The gears in a robot's wrist need a cover that also carries one end of a shaft. Heights are measured along the shaft from the wrist centre. The wrist's rim lies at 101 mm: it is 220 mm across, has a 184 mm bore 11 mm deep, and eight M6 threads on a 200 mm circle at −63, −51, −39, 39, 117, 129, 141 and 219° from forward. A sealed 17 × 35 × 10 mm bearing sits from 63 to 73 mm and takes about 1.2 kN sideways; the gear below it is 89 mm across and ends at 62 mm. Lubricant must be added without removing the cover, and spatter and water jets must stay out. Volume: 300 a year.

The bearing hangs 28 mm below the rim, so I let a 50 mm boss grow down from the crown and make both as one casting. A356-T6 keeps it light. The crown is about 10 mm thick and rises to 164 mm.

Spigot, rim face and bearing seat are turned in one chucking, so the seat runs true to the spigot. The spigot is 183.88 mm and carries a groove for a 2 mm O-ring. The bearing seat is 34.98 mm, a light press on the outer ring.

The eight screw heads sit in pockets 17 mm above the rim, out of the way of passing hoses.

An M10 × 1 filler enters at the top of the boss. The sealed bearing would block its way down, so a 6 mm cross hole lets the lubricant out through the boss's side to the gears.

CAD program (CadQuery, mm):

```python
"""Dome."""

import math
import cadquery as cq

LEAD = 1  # lead-in chamfer of seats and pilots
PILOT_PLAY = 0.12  # of a large pilot in a milled seat
SNUG = 0.02
CLEAR = {6: 6.6}
SMALL_PORT = 10
SMALL_PITCH = 1


def polar(r, angle):
    return r * math.cos(math.radians(angle)), r * math.sin(math.radians(angle))


def spaced(r, angles):
    return [polar(r, a) for a in angles]


BEARINGS = {"6003": (17, 35, 10)}
HOUSING = {name: outside - SNUG for name, (_, outside, _) in BEARINGS.items()}  # N6 bores, warmed for fitting; all bearings are sealed, with C3 play
DOME_R, DOME_SEAM, DOME_RIM, DOME_TOP, DOME_BORE = 110, 101, 124, 164, 184
DOME_SCREW_ANGLES = [-63, -51, -39, 39, 117, 129, 141, 219]
DOME_SCREWS = spaced(100, DOME_SCREW_ANGLES)
DOME_SCREW_Y = DOME_SEAM + 17
DOME_BOSS_Z, DOME_SPIGOT = 63, 10
DOME_PLUG_AT, DOME_PLUG_Z = (-3, 6), DOME_TOP - 3
DOME_SEAT = [(18, DOME_BOSS_Z), (HOUSING["6003"] / 2, DOME_BOSS_Z + 0.5), (HOUSING["6003"] / 2, DOME_BOSS_Z + 10), (12.5, DOME_BOSS_Z + 10)]
DOME_GROOVE = (DOME_BORE - 3.1, DOME_SEAM - 6.4, DOME_SEAM - 3.6)


def dome_casting():
    spigot, low = (DOME_BORE - PILOT_PLAY) / 2, DOME_SEAM - DOME_SPIGOT
    seat = [(0, DOME_BOSS_Z + 18.5), (12.5, DOME_BOSS_Z + 14), *DOME_SEAT[::-1]]
    lip = [(spigot - LEAD, low), (spigot, low + LEAD)]
    under = [
        *seat,
        (25, DOME_BOSS_Z),
        (27.5, DOME_TOP - 17),
        (34, DOME_TOP - 12),
        (60, DOME_TOP - 21),
        (80, DOME_TOP - 35),
        (83, low),
        *lip,
        (spigot, DOME_SEAM),
        (DOME_R, DOME_SEAM),
        (DOME_R - 0.6, DOME_RIM),
    ]
    crown = (DOME_R - 0.6) / 2, DOME_TOP - (DOME_TOP - DOME_RIM) * 0.225
    body = (
        cq.Workplane("XZ")
        .polyline(under)
        .threePointArc(crown, (0, DOME_TOP))
        .close()
        .revolve(360, (0, 0, 0), (0, 1, 0))
    )
    for out, d in ((1, 15), (1.07, 16)):
        pocket = cq.Solid.makeCone(d / 2, (d + 3) / 2, DOME_TOP - DOME_SCREW_Y)
        for u, v in DOME_SCREWS:
            body = body.cut(cq.Workplane(obj=pocket).translate((u * out, v * out, DOME_SCREW_Y)))
    plug = cq.Workplane(obj=cq.Solid.makeCone(10, 11, DOME_TOP + 5 - DOME_PLUG_Z))
    return body.cut(plug.translate((*DOME_PLUG_AT, DOME_PLUG_Z)))


groove = (
    cq.Workplane("XY", origin=(0, 0, DOME_GROOVE[1]))
    .circle((DOME_BORE + 1) / 2)
    .circle(DOME_GROOVE[0] / 2)
    .extrude(DOME_GROOVE[2] - DOME_GROOVE[1])
)

screw_holes = (
    cq.Workplane("XY", origin=(0, 0, DOME_SCREW_Y))
    .pushPoints(DOME_SCREWS)
    .circle(CLEAR[6] / 2)
    .extrude(-(DOME_SCREW_Y - DOME_SEAM + 1))
)

filler_plane = cq.Plane(origin=(*DOME_PLUG_AT, DOME_PLUG_Z))
filler_drill = (
    cq.Workplane(filler_plane)
    .circle((SMALL_PORT - SMALL_PITCH) / 2)
    .extrude(-(DOME_PLUG_Z - DOME_BOSS_Z - 12))
)
filler_thread = cq.Workplane(filler_plane).circle(SMALL_PORT / 2).extrude(-14)

# from the filler to the gears, past the sealed bearing
outlet = (
    cq.Workplane("XZ", origin=(DOME_PLUG_AT[0], 26, DOME_BOSS_Z + 21))
    .circle(6 / 2)
    .extrude(26 - DOME_PLUG_AT[1])
)

result = (
    dome_casting()
    .cut(groove)
    .cut(screw_holes)
    .cut(filler_drill)
    .cut(filler_thread)
    .cut(outlet)
)
```
